The outer crown of a robot's ball-shaped shoulder. It hides the joint and the screws that lock it, and a fitter takes it off to reach them.

Datum: centre of the ball; y outward, z up, x fore and aft.
- It completes a ball of 53 mm radius between the arm's two cover cheeks, which begin at x = ±32 and can swing about the x axis.
- Inboard it meets another cover, whose edge is at y = -22.
- It is fixed to the joint's top face at z = 20, by M3 threads 6 mm deep at (±25, -10).
- An arm lead comes out at y = -22 and runs down through the lower inboard part of the ball, as far out as y = 0.
- It carries no load beyond a visitor's hand.
- 120 a year.

Part of a thin ball with screw columns inside is a natural print, so the cap is PA12 with a 1.8 mm wall, painted.

It is cut off at x = ±30, which leaves 2 mm to the swinging cheeks, and at y = -20, 2 mm from the inboard cover. Below the centre everything inboard of y = 12 is left open, so the lead passes and the cap can be drawn straight off outward.

The joint's top face lies well under the skin, about 26 mm below it at the screws. Two columns, 9.6 mm across, bridge that distance. A screw that started at the skin would be needlessly long, so its head sinks into a 6.2 mm recess and bears on a floor 16 mm above the joint. An M3 x 20 then has 4 mm in the thread, and the heads are out of the way of hands.

CAD program (CadQuery, mm):

```python
"""Shoulder cap."""

import cadquery as cq

LEFT, RIGHT = -1, 1
SIDES = (LEFT, RIGHT)
PRINT_WALL = 1.8  # printed covers
CLEAR = {3: 3.4, 4: 4.5, 5: 5.5, 6: 6.6, 8: 9}  # clearance holes for metric screws
BALL_R = 53
TONGUE = 30
KNUCKLE_R = 20


def block(x0, x1, y0, y1, z0, z1):
    """A box between two corners."""
    return cq.Workplane("XY", origin=(x0, y0, z0)).box(x1 - x0, y1 - y0, z1 - z0, centered=False)


CAP_SCREWS = [(end * (TONGUE - 5), -10) for end in SIDES]
CAP_FLOOR = 16


def ball(radius):
    return cq.Workplane(cq.Plane((0, 0, 0), (0, -1, 0), (0, 0, 1))).sphere(radius)


def posts(d, z, height):
    """Upright cylinders on the screw axes, from a level z."""
    return cq.Workplane("XY", origin=(0, 0, z)).pushPoints(CAP_SCREWS).circle(d / 2).extrude(height)


def make_shoulder_cap():
    return (
        ball(BALL_R)
        .cut(ball(BALL_R - PRINT_WALL))
        .union(posts(9.6, KNUCKLE_R, BALL_R))
        .intersect(ball(BALL_R))
        .intersect(block(-TONGUE, TONGUE, -20, BALL_R + 1, -BALL_R - 1, BALL_R + 1))
        .cut(block(-TONGUE, TONGUE, -20, 12, -BALL_R - 1, 0))  # cable way
        .cut(posts(6.2, KNUCKLE_R + CAP_FLOOR, 40 - CAP_FLOOR))
        .cut(posts(CLEAR[3], KNUCKLE_R, CAP_FLOOR))
    )


result = make_shoulder_cap()
```
